A cover for the nut of a mower's drive wheel. It keeps mud off the thread and comes off whenever the wheel does. Take the wheel's outer face as zero, outward positive.

- The nut sits in a round well 36 mm across. It is 20.8 mm over its corners and ends at -0.6; the threaded end stands at +1.5.
- Under the nut is a steel washer 24 mm across, from -17.5 to -15. Behind its edge, outside 21 mm, there is free space down to -19.5.
- Around the well the face is flat; trim begins 33 mm from the axis.
- No screws. Push on by hand, prise off with a screwdriver, at least 20 times.
- It must not shake loose on rough ground.
- 30,000 a year.

The washer's edge is the one undercut on offer, so the cap snaps behind it. PP suits snaps that are used again and again.

The cap is a cup 58 mm across and 13 mm high, which rests on the face round the well. From its inside hangs a sleeve with a bore of about 24 mm, wide enough to pass over the nut. Four slits, 3 mm wide and 16 mm long, divide it into fingers. They end at -19.2 in the free space.

Each finger has a catch that reaches 0.5 mm behind the washer at -17.5. Taken as a flat strip 14 mm long and 1.8 mm thick, as at its root, it would strain by about 0.7 % as it passes. But its section is an arc, whose corners at the slits lie 2.6 mm from the bending axis instead of 0.9 mm, so they strain by about 2 %. PP still bears that many times. The curved finger is stiffer too, so the snap force is to be tested. Catches this small also let the moulder strip the cap off the core inside the sleeve, but only once the steel round the fingers has drawn back and left them room to spread. So the mould must eject in two stages. A shallow ring decorates the face.

A rim that lay flat on the wheel's face all round would give a screwdriver no hold. So the rim's outer edge has a notch 10 mm wide, 2 mm high and 1.2 mm deep; the 0.8 mm of wall left behind it keeps the mud out. The notch is open toward the wheel, so the mould needs no slide for it. The trim is about as high as the cap. At its spokes it leaves only 4 mm beside the rim, but between them about 15 mm. So the cap is pushed on with its notch between two spokes, where the blade can lie flat enough to lift it.

The model, in FreeCAD:

```python
"""Centre cap."""

import math
import FreeCAD as App
import Part
from FreeCAD import Vector

DRAFT = 1
WHEEL_FACE = 14
WHEEL_FLOOR = (-9.5, -5.5)
WASHER_Z = -3.5
CENTRE_CAP_D, CENTRE_CAP_HIGH, CENTRE_CAP_RINGS = 58, 13, (8, 17)
CAP_FINGERS, CAP_FINGER_T, CAP_SLIT, CAP_CATCH = 4, 1.3, (3, 16), 0.5  # they snap behind the wheel's washer
CAP_NOTCH = (10, 2, 1.2)  # in the rim, for a screwdriver: width, height and depth
WHEEL_WASHER = (24, 5.5, 2.5)


def slope(degrees):
    return math.tan(math.radians(degrees))


def rect(x0, x1, y0, y1, z):
    return Part.makePolygon([Vector(x0, y0, z), Vector(x1, y0, z), Vector(x1, y1, z), Vector(x0, y1, z), Vector(x0, y0, z)])


def section(corners):
    """A face in x and z through corners (x, z, radius), to revolve."""
    points = [Vector(c[0], 0, c[1]) for c in corners]
    turns = []
    for k, corner in enumerate(corners):
        at = points[k]
        if len(corner) > 2:
            r = corner[2]
            a = (at - points[k - 1]).normalize()
            b = (points[(k + 1) % len(points)] - at).normalize()
            angle = a.getAngle(b)
            run = r * math.tan(angle / 2)
            middle = at + (b - a).normalize() * (r / math.cos(angle / 2) - r)
            turns.append((at - a * run, middle, at + b * run))
        else:
            turns.append((at,))
    edges = []
    for turn, after in zip(turns, turns[1:] + turns[:1]):
        if len(turn) > 1:
            edges.append(Part.Arc(*turn).toShape())
        edges.append(Part.LineSegment(turn[-1], after[0]).toShape())
    return Part.Face(Part.Wire(edges))


def block(x0, x1, y0, y1, z0, z1, draft=DRAFT):
    """Full size at z0, and narrower by the draft at z1."""
    d = abs(z1 - z0) * slope(draft)
    return Part.makeLoft([rect(x0, x1, y0, y1, z0), rect(x0 + d, x1 - d, y0 + d, y1 - d, z1)], True, True)


r, high, (dot, ring) = CENTRE_CAP_D / 2, CENTRE_CAP_HIGH, CENTRE_CAP_RINGS
bore, catch, tip = WHEEL_WASHER[0] / 2 + 0.1, WASHER_Z - WHEEL_FACE, WHEEL_FLOOR[1] - WHEEL_FACE + 0.3
crest = WHEEL_WASHER[0] / 2 - CAP_CATCH
face = [(0, high), (dot, high), (dot + 0.8, high - 0.8), (ring - 0.8, high - 0.8), (ring, high), (r - 1.5, high, 3), (r, 0)]
back = [(r - 2, 0), (r - 3.1, high - 2.2, 1), (bore + CAP_FINGER_T + 0.45, high - 2.2), (bore + CAP_FINGER_T, tip)]
fingers = [(bore + 0.2, tip), (crest, catch - 0.5), (crest, catch - 0.25), (bore, catch + 0.05), (bore - 0.45, high - 2.6), (0, high - 2.6)]
wide, long = CAP_SLIT
notch_wide, notch_high, notch_deep = CAP_NOTCH

cap = section(face + back + fingers).revolve(Vector(0, 0, 0), Vector(0, 0, 1), 360)
slit = block(bore - 3, bore + 3, -wide / 2, wide / 2, tip - 1, tip + long)
for k in range(CAP_FINGERS):
    cap = cap.cut(slit.rotated(Vector(0, 0, 0), Vector(0, 0, 1), k * 360 / CAP_FINGERS))
cap = cap.cut(block(r - notch_deep, r + 1, -notch_wide / 2, notch_wide / 2, 0, notch_high))

result = cap
Part.show(result)
```
